- The place where a mouse takes its food: it catches one pellet (3.2 mm across, 2.4 mm high, its edges bevelled 0.4 mm) and holds it in a light beam until eaten.
- Datum: middle of the wall's front face at bench level; the mouse is at −y.
- Wall groove, 2.1 mm deep: a strip 23.6 mm wide from z 22.0 to 24.9, and two upright slots 1.9 mm wide at x ±10.85, up to z 36.5.
- Sensor arms: x ±5 to ±9.3, z 25.2 to 30.2, out to y −7.2. The beam crosses at y −4.6, z 27.7. Fixed guards stand above the arms, x ±5.1 to ±9.5, z 30.6 to 36, out to y −6.6.
- Pellets arrive from a 6.5 mm chute in the wall at z 34.5, sloping down 40°.
- Load: a hand pressing down with 50 N at y −7.4.
- Gnawed and licked daily; wiped with 70% ethanol.
- 300 a year; tooling money for one small tool at most.

Incisors rule out plastic here, so the part is stainless 316. Folded sheet cannot form a solid block with a trough in it, and milling would have to reach many small faces. Investment casting gets them all from one wax die, and tumbling and polishing leave a surface that wipes clean.

Two cheeks 1.5 mm thick stand outside the sensor arms, joined by a sill below and a half-round bar in front. Between the arms sits a block 9 mm wide, with 0.5 mm clear on each side. Its trough has a floor at z 27, which puts the beam 0.7 mm above it, through the pellet. The lip at z 30.2 is 0.8 mm above the pellet's top, and a ramp of about 59° leads up to it, so there is no ledge to perch on. A 2 mm hole lets dust fall out.

The hole is the block's weak section: 50 N × 3 mm over 7 x 2.7 mm gives 18 MPa, little for this steel. Sill and cheeks enter the wall 2 mm and are glued.

The part in FreeCAD (millimetres):

```python
"""Nose. Origin: on the front face, in the middle, at the bench."""

import math

import FreeCAD as App
import Part
from FreeCAD import Vector

LEAD_IN = 0.4
GLUE = 0.1
NOSE_W, CHEEK_T, NOSE_IN = 23.2, 1.5, 2
NOSE_Z, BAR_Y, BAR_Z, BAR_R = (22.2, 36.3), -7.4, 28.4, 1.3
SILL_TOP, SILL_OUT = 24.7, 3
CHEEK_SLOPE, CHEEK_LAND = 35, 0.5
WELL_W, LIP_W, LIP_L, LIP_TOP, CHIN_Z, CHIN_BLEND = 9, 7.4, 1.5, 30.2, 25.5, 1
WELL_FLOOR, WELL_SEAT, LIP_LAND, DUST_HOLE = 27, (-5.5, -2.8), 0.4, 2  # a trough from fork to fork, its seat at the beam's lower edge


def block(x, y, z):
    """A box between two values on each axis."""
    return Part.makeBox(abs(x[1] - x[0]), abs(y[1] - y[0]), abs(z[1] - z[0]), Vector(min(x), min(y), min(z)))


def about(middle, size):
    return middle - size / 2, middle + size / 2


def outline(points):
    """A face within a closed outline."""
    return Part.Face(Part.makePolygon([*points, points[0]]))


def slab(points, width):
    """An outline in y and z, extruded to a width about the middle."""
    return outline([Vector(-width / 2, y, z) for y, z in points]).extrude(Vector(width, 0, 0))


low, high = NOSE_Z

# Two cheeks, the round bar between their tips, and the sill under the forks
lean = math.radians(90 - CHEEK_SLOPE)
upper, lower = [(BAR_Y - BAR_R * math.cos(lean), BAR_Z + side * BAR_R * math.sin(lean)) for side in (1, -1)]
side = [lower, (0, low), (NOSE_IN, low), (NOSE_IN, high), (-CHEEK_LAND, high), upper]
corners = [Vector(-NOSE_W / 2, y, z) for y, z in side]
bar = Part.Arc(corners[-1], Vector(-NOSE_W / 2, BAR_Y - BAR_R, BAR_Z), corners[0])
profile = Part.Wire([*Part.makePolygon(corners).Edges, bar.toShape()])
nose = Part.Face(profile).extrude(Vector(NOSE_W, 0, 0))
window = [(NOSE_IN, SILL_TOP), (NOSE_IN, high), (BAR_Y, high), (BAR_Y, low), (-SILL_OUT, low), (-SILL_OUT, SILL_TOP)]
nose = nose.cut(slab(window, NOSE_W - 2 * CHEEK_T))
nose = nose.cut(block(about(0, NOSE_W - 2 * CHEEK_T), (BAR_Y - BAR_R, BAR_Y), (upper[1], high))).removeSplitter()

# The block between the forks, with a lip at its front
rear, wide = -2 * GLUE, BAR_Y + LIP_L
side_view = [(rear, low + 1), (rear, LIP_TOP), (BAR_Y - LEAD_IN, LIP_TOP),
             (BAR_Y - BAR_R + GLUE, BAR_Z), (BAR_Y - LEAD_IN, CHIN_Z), (-SILL_OUT, SILL_TOP - 0.9)]
half = [(WELL_W / 2, rear), (WELL_W / 2, wide), (LIP_W / 2, BAR_Y + LEAD_IN), (LIP_W / 2, BAR_Y - BAR_R)]
plan = outline([Vector(x, y, 0) for x, y in half + [(-x, y) for x, y in reversed(half)]])
well = slab(side_view, WELL_W).common(plan.extrude(Vector(0, 0, high)))
nose = nose.fuse(well).removeSplitter()

# where the block meets the bar's underside
blend_w, blend_z = LIP_W + 2 * CHIN_BLEND, lower[1] - CHIN_BLEND
blends = block(about(0, blend_w), (BAR_Y - BAR_R, BAR_Y), (blend_z, lower[1] + LEAD_IN))
for x in about(0, blend_w):
    blends = blends.cut(Part.makeCylinder(CHIN_BLEND, BAR_R, Vector(x, BAR_Y, blend_z), Vector(0, -1, 0)))
blends = slab(side_view, blend_w).common(blends)
nose = nose.fuse(blends).removeSplitter()

roots = [edge for edge in nose.Edges if abs(edge.CenterOfMass.z - SILL_TOP) < 0.01]
nose = nose.makeFillet(0.5, [edge for edge in roots if -SILL_OUT + 0.01 < edge.CenterOfMass.y < NOSE_IN - 0.01])

# The well: an open trough along the beam, with a ramp up to the lip and a hole for dust
trough = [(BAR_Y - LEAD_IN + LIP_LAND, LIP_TOP), *[(y, WELL_FLOOR) for y in WELL_SEAT], (rear - LIP_LAND, LIP_TOP)]
nose = nose.cut(slab(trough, WELL_W))
dust_y = WELL_SEAT[0] + DUST_HOLE / 2 + GLUE
nose = nose.cut(Part.makeCylinder(DUST_HOLE / 2, 4, Vector(0, dust_y, WELL_FLOOR - 4)))

result = nose.removeSplitter()
Part.show(result)
```
